Behind a sweeper's left door we want all supply electrics on one carrier that is wired on the bench. x runs forward from the rear axle, z up from the ground. The frame offers M5 threads at (22, 360), (475, 360), (40, 552.5) and (440, 552.5), all on one upright face. Tank straps come down that face to z = 540 at x = 190 and 396, and a lock bracket fills x = 559 to 615 up to z = 386. A lug of the front cover, screwed to the same face at (579, 552.5), reaches down to z = 536.8 near x = 573.

Each unit has two M4 screws, one above the other: two converters at x = 60 (z = 483 and 393, ±36), safety relay (125, 440 ±69), contactor (440, 470 ±49), fuse box (580, 464 ±64). The controller case has four, at x = 280 ±113, z = 455 ±50. Together they weigh about 2.5 kg, and a converter sheds up to 25 W. 150 a year.

Everything sits on one plane, so the carrier is a flat plate with no bends. Aluminium 5052, 6 mm thick, spreads the converters' heat and gives M4 one and a half diameters of thread. All fourteen unit screws are therefore tapped straight into it, and a unit can be changed from the front with the plate in place. It weighs about 1.8 kg.

The outline follows the neighbours. The top edge stays at z = 535, 5 mm under the tank straps and 1.8 mm under the cover's lug, and only two ears rise to 563 to reach the upper frame screws. The main field runs from x = 13 to 485. In front of that the plate goes on to x = 615 for the fuse box, but starts at z = 392, 6 mm above the lock bracket.

Four holes of 5.5 take the frame screws. Laser cutting makes outline and holes in one go, and bare aluminium needs no coating behind the door.

CAD program (FreeCAD, mm):

```python
"""Supply plate, drawn flat: x runs forward from the rear axle, y is the height above the ground, and z = 0 is the face that carries the units."""

import math

import FreeCAD as App
import Part
from FreeCAD import Vector

CLEAR = {3: 3.4, 4: 4.5, 5: 5.5, 6: 6.6, 8: 9, 10: 11, 12: 12.5}  # clearance holes
HOOP_TUBE = (25, 2, 3)
RAIL_Z = 360
DECK_Z = 565
WAIST_Z = DECK_Z - HOOP_TUBE[0] / 2
PLATE_T, PLATE_X, PLATE_Z, PLATE_SCREW_X, PLATE_EAR_X, SUPPLY_END = 6, (13, 485), (342, 535), (22, 475), (40, 440), (615, 392)
BOARD_AT = (280, 455)
CASE_EARS = [(u, v) for u in (-113, 113) for v in (-50, 50)]
UNIT_SIZES = {"Traction driver": (170, 120, 46), "Motor driver": (150, 70, 36), "Brush driver": (150, 64, 30), "24 V converter": (84, 58, 34), "12 V converter": (84, 58, 34),
              "Safety relay": (150, 64, 36), "Fuse box": (140, 62, 36), "Contactor": (110, 62, 46),
              "Computer": (250, 170, 72), "Navigation unit": (120, 76, 32), "Router": (120, 76, 32)}
LEFT_UNITS = [("12 V converter", 60, 483), ("24 V converter", 60, 393), ("Safety relay", 125, 440), ("Contactor", 440, 470), ("Fuse box", 580, 464)]


def rounded_polygon(corners):
    """A face from square corners (u, v, radius)."""
    points = [Vector(u, v, 0) for u, v, radius in corners]
    arcs = []
    for i, (u, v, radius) in enumerate(corners):
        corner = points[i]
        back = (points[i - 1] - corner).normalize()
        ahead = (points[(i + 1) % len(points)] - corner).normalize()
        middle = corner + (back + ahead) * (radius * (1 - math.sqrt(0.5)))
        arcs.append((corner + back * radius, middle, corner + ahead * radius))
    edges = []
    for i, (start, middle, end) in enumerate(arcs):
        edges.append(Part.LineSegment(arcs[i - 1][2], start).toShape())
        edges.append(Part.Arc(start, middle, end).toShape())
    return Part.Face(Part.Wire(edges))


def drill(shape, points, diameter, depth):
    """Round holes through the shape, up from z = 0."""
    return shape.cut([Part.makeCylinder(diameter / 2, depth, Vector(x, y, 0)) for x, y in points])


def unit_screws(name):
    return [(0, way * (UNIT_SIZES[name][0] / 2 - 6)) for way in (-1, 1)]


PLATE_SCREWS = [(x, z) for xs, z in ((PLATE_SCREW_X, RAIL_Z), (PLATE_EAR_X, WAIST_Z)) for x in xs]


def equipment_plate(units, front):
    (x0, x1), (z0, z1), (a, b), ear = PLATE_X, PLATE_Z, PLATE_EAR_X, DECK_Z - 2
    outline = rounded_polygon([(x0, z0, 6), (x1, z0, 6), *front, (b + 16, z1, 4), (b + 16, ear, 6), (b - 16, ear, 6), (b - 16, z1, 4), (a + 16, z1, 4), (a + 16, ear, 6), (x0, ear, 6)])
    plate = outline.extrude(Vector(0, 0, PLATE_T))
    plate = drill(plate, PLATE_SCREWS, CLEAR[5], PLATE_T)
    return drill(plate, [(x + u, z + v) for name, x, z in units for u, v in unit_screws(name)], 4, PLATE_T)


def make_supply_plate():
    plate = equipment_plate(LEFT_UNITS, [(PLATE_X[1], SUPPLY_END[1], 6), (*SUPPLY_END, 6), (SUPPLY_END[0], PLATE_Z[1], 6)])
    return drill(plate, [(BOARD_AT[0] + u, BOARD_AT[1] + v) for u, v in CASE_EARS], 4, PLATE_T)


result = make_supply_plate()
Part.show(result)
```
